Design the small bush that steadies the free end of a gear pin in a servo's aluminium top case. It also stops the gear below from rising into the case.

Measure upward from the gear's top face as it rests on its stack. The case's ceiling is at 0.2, and an H7 seat of 2.0 mm runs from there to 2.1. The gear needs 0.1 of end play. The pin is hardened and ground to 1.17 mm, doesn't turn, and ends at 1.95 with a 0.3 chamfer. It must enter blind as the case is lowered, and keep some play once the bush is fitted.

At stall the pin pushes sideways with about 85 N. The gear's steel face may rub on the bush at 820 rpm, in grease. One per servo, 3,000 servos a year.

The bush bears a still pin and a rubbing gear face. Phosphor bronze suits both, and turned from bar with a reamed bore it needs no tooling of its own.

The outside is 2.02 h6, 0.004 to 0.02 tight in the seat, so it stays put without a shoulder. The bore is 1.2. Pressing closes it by up to about 0.01, which still leaves some 0.02 on the 1.17 pin, so nothing has to be reamed afterwards.

The length is 2.0. It fills the seat and stands 0.1 out of the ceiling, so the gear meets bronze with its 0.1 of end play. The pin bears over about 1.4 after the chamfers: 85 / (1.17 x 1.4) = 52 MPa, fair for a joint that doesn't turn.

The upper outside edge has a 0.15 chamfer to enter the seat. The bore's lower mouth has the same, to catch the pin.

CAD program (FreeCAD, mm):

```python
"""Pin bush A. z = 0 is its lower end, 0.1 above the gear's top face."""

import FreeCAD as App
import Part
from FreeCAD import Vector

PIN_A_BORE = 1.2
PIN_BUSH_A = (PIN_A_BORE, 2, 2)
PIN_BUSH_PRESS = 0.02
LEAD_IN = 0.3
HALF_LEAD_IN = 0.15


def bore(d, depth, lead_in=LEAD_IN):
    """Flat-bottomed hole with a chamfered mouth at z = 0, running down."""
    hole = Part.makeCylinder(d / 2, depth, Vector(0, 0, -depth))
    mouth = Part.makeCone(d / 2, d / 2 + lead_in, lead_in, Vector(0, 0, -lead_in))
    return hole.fuse(mouth).removeSplitter()


def bush(inside, seat, length, press=PIN_BUSH_PRESS):
    """Its upper end enters the seat, and the pin enters its lower end."""
    part = Part.makeCylinder((seat + press) / 2, length)
    top = [e for e in part.Edges if e.BoundBox.ZMin > length / 2]
    part = part.makeChamfer(HALF_LEAD_IN, top)
    hole = bore(inside, length, HALF_LEAD_IN)
    return part.cut(hole.rotated(Vector(0, 0, 0), Vector(1, 0, 0), 180))


result = bush(*PIN_BUSH_A)
Part.show(result)
```
